- Closes the front and the rear of a multirotor's permanent frame and ties its two corner arms together.
- Datum: the middle of the part, x across the aircraft, y outward from the frame.
- At x = ±320 mm its centre line meets those of two side members, each 40 wide and 70 high, at right angles in plan.
- At each outer corner (x = ±340, y = 20) the axis of a 55 mm round arm stub passes at mid-height. It points outward at 53° to this part.
- Each stub carries up to 710 N of lift, 835 mm from its corner.
- Rain and condensation must not collect inside.
- Quantity: 120 a year.

Both arms lifting together bend this rail upward at its ends. Each rotor stands 835 × cos 53° = 503 mm beyond its corner, measured along the rail, so the moment is 710 N × 0.503 m = 357 N m. A 70 × 40 × 2.5 mm box has a section modulus of 9,780 mm³ and sees about 37 MPa. Metal beside a 6061 weld still carries about 110 MPa.

The box is sawn at 45° at both ends, 680 mm long on its outer side, so it meets the side members' outline all round. Each stub's seat is milled at its own angle, 55.2 mm across, which gives the weld a close, even gap.

A 12 mm hole in the middle of the underside lets hot air out during welding, and drains the rail. A 3 mm hole would do for the air, but as a drain it is too small: surface tension can hold 4 × 0.072 N/m / (9,810 N/m³ × 0.003 m) = 9.8 mm of water over its lower edge, so about 7 mm could stand on the 2.5 mm floor. An 8 mm hole would still leave about 1 mm. At 12 mm the same sum gives 2.4 mm, less than the floor's thickness, so no more than a film stays inside. The net section there sees about 43 MPa, far from any weld.

CAD program (CadQuery, mm):

```python
"""End rail."""

import math
import cadquery as cq


def sin(a): return math.sin(math.radians(a))


def cos(a): return math.cos(math.radians(a))


BOTH = (1, -1)
FRAME_W = 680
RAIL_W, RAIL_H, RAIL_WALL = 40, 70, 2.5
TUBE_D = 55
WELD_GAP = 0.2
ARM_ANGLE = 37
BREATHER_D = 12  # wide enough that surface tension holds no water above the floor


def breather():
    """Vents a closed member for welding, and drains it"""
    return (
        cq.Workplane("XY", origin=(0, 0, -RAIL_H / 2))
        .circle(BREATHER_D / 2)
        .extrude(RAIL_WALL + 1)
    )


def sawn():
    """A length of tube along x with its two saw cuts."""
    long, short = FRAME_W / 2, FRAME_W / 2 - RAIL_W  # 45 degree mitres
    bore = cq.Workplane("XY").box(FRAME_W + 20, RAIL_W - 2 * RAIL_WALL, RAIL_H - 2 * RAIL_WALL)
    return (
        cq.Workplane("XY")
        .polyline([(-short, -RAIL_W / 2), (short, -RAIL_W / 2), (long, RAIL_W / 2), (-long, RAIL_W / 2)])
        .close()
        .extrude(RAIL_H / 2, both=True)
        .cut(bore)
    )


def stub_seat(corner, heading):
    """The slanted seat of a corner stub."""
    plane = cq.Plane(origin=corner, xDir=(0, 0, 1), normal=(cos(heading), sin(heading), 0))
    return cq.Workplane(plane).circle(TUBE_D / 2 + WELD_GAP / 2).extrude(150, both=True)


rail = sawn()
for side in BOTH:
    rail = rail.cut(stub_seat((side * FRAME_W / 2, RAIL_W / 2, 0), 90 - side * ARM_ANGLE))
rail = rail.cut(breather())

result = rail
```
